A one-wheel carrier has a drive box on each side of its tyre. This plate is the left box's wall beside the tyre. Datum: axle centre; X rearward, Y up; mm.
- Axle bearing housing: 87.8 spigot, six M5 on a 100 circle, first at 30°; 2.3 kN in a jolt.
- Motor, 90 diameter, passes through at (0, 180.3) and is set up or down by 2; its cap takes M4 at (±58, 166). Its brake's lead, 3 thick, passes through beside it, low at the rear.
- Motor posts, M6: (±66, 140), (±64, 195).
- End walls, leaning inward 7°, M4: (±108.2, 45.7), (±97.8, 131.1), (±86.8, 220.4).
- Edge band, inner radius 116.2: 3.5 mm screws on radius 109 at 200, 247, 293, 340°.
- Bridge, M5: (±34, 236), (±68, 236).
- Driver, M4: (0, 61), (0, 123).
- Resistor, M4: (-80, -28), (-80, 124); lead at (-80, 92).
- Chair rod, 16 diameter: (138, 280).
- Lid's top: Y 260.
- Wet, muddy. 20 a year.

Nearly everything in the box hangs on this wall, so its holes must agree with each other. One flat plate, laser-cut in one setting, gives that without tooling; the threads are then drilled and tapped in a jig. Powder coat keeps mud off the 6061-T6. The bearing's opening and the threads are masked for it: a coat of 0.08 mm would take 0.16 of the spigot's 0.2 mm play.

I take 5 mm. The cap, driver and resistor screw straight into the plate, and 5 mm gives an M4 thread seven turns, so no nuts are needed inside a closed box.

The outline follows the neighbours: radius 116 below, where the band lies on it, sides that lean in 7° with the end walls, and a top at 260, level with the lid. Behind, an ear reaches out to the chair rod, with 4.8 mm of metal round a 16.3 hole.

The motor's opening is 100, which leaves 5 mm all round and 3 mm at either end of its adjustment. The brake's 3 mm lead needs that room: where it passes, 3.6 mm remain with the motor at its lowest. Between the motor's opening and the bearing's 86 mm of plate remain to carry the axle's load.

CAD program (CadQuery, mm):

```python
"""Left inner wall. The right one also carries the encoder's reader and the brake caliper."""

import math
import cadquery as cq

INNER_T = 5
BOX_R = 119
BOX_TAPER = 7
BOX_TOP = 258
BAND_T = 3
BAND_RISE = 10
BAND_BOSS_R = 109
BAND_ANGLES = (200, 247, 293, 340)
SEAM = 0.2  # between covers
SHEET_T = 2
END_T = 12
END_SCREWS = (22, 108, 198)  # up the end wall
EAR, EAR_R = [(124, 215), (128, 250)], 13  # carries the rear rod
BRIDGE_SCREWS = [(x, 236) for x in (-68, -34, 34, 68)]
MOTOR_Y = 180.33
MOTOR_POSTS = [(-66, 140), (66, 140), (-64, 195), (64, 195)]
CAP_BORE = 100
CAP_SCREWS = [(-58, 166), (58, 166)]
AXLE_HOUSING_PILOT = 88
AXLE_HOUSING_PCD = 100
REAR_ROD = (138, 280)
ROD_HOLE = 16.3
ARM_BOLTS = (149, 172)
DRIVER_Y = 92
DRIVER_PITCH = 62
RESISTOR_AT = (-80, 48)
RESISTOR_PITCH = 152
RESISTOR_HOLE = 12
CLEAR = {4: 4.5, 5: 5.5, 6: 6.6}


def polar(r, degrees, center=(0, 0)):
    a = math.radians(degrees)
    return (center[0] + r * math.cos(a), center[1] + r * math.sin(a))


def circle_of(diameter, count, first=0, center=(0, 0)):
    return [polar(diameter / 2, first + 360 * k / count, center) for k in range(count)]


def on_slope(x, y=0):
    """From the foot of the front wall's outer face, Y up the wall."""
    a = math.radians(-BOX_TAPER)
    u, v = x - BOX_R, y + BAND_RISE + SEAM
    return (u * math.cos(a) - v * math.sin(a), u * math.sin(a) + v * math.cos(a))


def slope_length(top):
    return (top - on_slope(0)[1]) / math.cos(math.radians(BOX_TAPER))


def flipped(point):
    return (-point[0], point[1])


BOX_TOP_HALF = -on_slope(0, slope_length(BOX_TOP))[0]
WALL_TOP = BOX_TOP + SHEET_T

FRONT_SCREWS = [on_slope(END_T / 2, y) for y in END_SCREWS]
WALL_SCREWS = FRONT_SCREWS + [flipped(p) for p in FRONT_SCREWS]
BAND_SCREWS = [polar(BAND_BOSS_R, a) for a in BAND_ANGLES]
DRIVER_SCREWS = circle_of(DRIVER_PITCH, 2, 90, (0, DRIVER_Y))
RESISTOR_SCREWS = circle_of(RESISTOR_PITCH, 2, 90, RESISTOR_AT)
RESISTOR_LEAD = (RESISTOR_AT[0], DRIVER_Y)

# Round below, where the band lies on it; an ear behind carries the rear rod.
foot, step, tangent = on_slope(0), on_slope(BAND_T), polar(BOX_R - BAND_T, 180 - BOX_TAPER)
corner = on_slope(0, slope_length(WALL_TOP))
root = (BOX_TOP_HALF + 3, WALL_TOP)
outline = [
    tangent, step, foot, corner, root,
    polar(EAR_R, 140, REAR_ROD), polar(EAR_R, -35, REAR_ROD), *EAR[::-1],
    flipped(on_slope(0, ARM_BOLTS[0])), flipped(foot), flipped(step), flipped(tangent),
]

wall = (
    cq.Workplane("XY")
    .polyline(outline)
    .threePointArc((0, -(BOX_R - BAND_T)), tangent)
    .close()
    .extrude(INNER_T)
    .union(cq.Workplane("XY").moveTo(*REAR_ROD).circle(EAR_R).extrude(INNER_T))
)

ear_low, ear_high = [cq.selectors.NearestToPointSelector((x, y, INNER_T / 2)) for x, y in EAR]
wall = wall.edges(ear_low + ear_high).fillet(20)

wall = (
    wall.faces(">Z").workplane(origin=(0, 0, 0))
    .pushPoints([REAR_ROD]).hole(ROD_HOLE)
    .pushPoints(WALL_SCREWS).hole(CLEAR[4])
    .pushPoints(BAND_SCREWS).hole(4)
    .pushPoints([(0, 0)]).hole(AXLE_HOUSING_PILOT)
    .pushPoints(circle_of(AXLE_HOUSING_PCD, 6, 30) + BRIDGE_SCREWS).hole(CLEAR[5])
    .pushPoints(MOTOR_POSTS).hole(CLEAR[6])
    .pushPoints([RESISTOR_LEAD]).hole(RESISTOR_HOLE)
    .pushPoints([(0, MOTOR_Y)]).hole(CAP_BORE)
    .pushPoints(CAP_SCREWS + DRIVER_SCREWS + RESISTOR_SCREWS).hole(4)  # threads right through
)

result = wall
```
